This shaft carries a servo motor's rotor and drives a toothed belt to a robot joint. No cables go through it. Zero lies 5 mm toward the belt from the face on which the motor's flange seats in the arm, plus is toward the belt.

The bearings are 20 x 32 x 7 mm, at -36 to -29 and at 2 to 9. The motor's shield ends at 10. From 11 on comes a pulley 12.6 mm wide with a 19 mm D-bore, its flat 8.8 mm from the axis; an M3 set screw presses on that flat. The pulley's pitch radius is 19.1 mm.

The rotor, bore 40 mm, lies at -23 to -11, with 51 mm free inside the windings. Discs of brake and encoder, bore 19 mm, sit between -58 and -40, and the encoder's back wall is at -58.5.

Expect 1.65 N m at peak and 5,400 rpm. We make thirty a year.

With nothing to pass through it, the shaft stays solid, which saves a deep bore. It is 42CrMo4, turned in two chuckings, with ground seats.

At peak the belt pulls 1.65 N m / 19.1 mm = 86 N. Allowing twice that for pretension, at 11.8 mm from the front bearing's middle, the bending stress is about 3 MPa. The bearings and the rotor set the diameters, not strength.

Both journals are 20.01 mm for a light press fit. Their shoulders, at -29 and 2, face outward, so the bearings hold the shaft both ways. The rotor is bonded on 39.96 mm against a 2 mm collar.

The ends are 18.96 mm. The front one has a milled flat from 11 to 23.6 mm, exactly the pulley's width, which turns the pulley and gives the set screw a flat seat. The whole shaft is 81.6 mm long.

CAD program (CadQuery, mm):

```python
"""Belt motor shaft 25."""

import cadquery as cq

RACE = 0.01
BOND = 0.04
BEARINGS = {"6804": (20, 32, 7)}
PILOT = 2
FLAT = 0.7
PULLEY_WIDE = 12.6

journal, _, bearing_long = BEARINGS["6804"]
motor_long, stack, rotor_bore = 20, 10, 40
brake, encoder = 14, 8
setback, shield = 7, 10

can_floor = setback + motor_long + 2
can_long = can_floor + bearing_long + 2
tail_end = can_long + brake + encoder
flat_x = (journal - 1) / 2 - FLAT
middle = -setback - motor_long / 2
low, high = middle - stack / 2, middle + stack / 2

# The journals of bearings and seal, and the seats of discs, wave generator and pulley.
fit, thin = journal + RACE, journal - 1 - BOND
seat = rotor_bore - BOND
neck = journal + 2.5


def half_section(points):
    """Half the section of a round body about z, from (diameter, z) corners."""
    return cq.Workplane("XZ").polyline([(d / 2, z) for d, z in points]).close()


def shaft_end(shoulder, tip):
    """From a journal down to the seat of a wave generator or a pulley, and on to the tip."""
    return [(fit, shoulder - 0.3), (fit - 0.6, shoulder), (thin, shoulder), (thin, tip - 0.3), (thin - 0.6, tip), (0, tip)]


def shaft_profile(shoulder, tip):
    """From the encoder's end to the pulley. It lies between two bearings, whose seats have their shoulders outward."""
    end = 2 - tail_end
    rear = [(0, end), (thin - 0.6, end), (thin, end + 0.3), (thin, -can_long), (fit - 0.6, -can_long), (fit, 0.3 - can_long), (fit, -can_floor), (neck, -can_floor), (neck, low - 3)]
    rotor = [(seat + 3, low - 3), (seat + 3, low - 1), (seat, low - 1), (seat, high + 1), (neck, high + 1)]
    return [*rear, *rotor, (neck, PILOT), (fit, PILOT), *shaft_end(shoulder, tip)]


shoulder = shield + 1
tip = shoulder + PULLEY_WIDE

flat = (
    cq.Workplane("XY", origin=(flat_x, -journal, shoulder))
    .box(journal - flat_x, 2 * journal, PULLEY_WIDE, centered=False)
)

result = (
    half_section(shaft_profile(shoulder, tip))
    .revolve(360, (0, 0, 0), (0, 1, 0))
    .cut(flat)
)
```
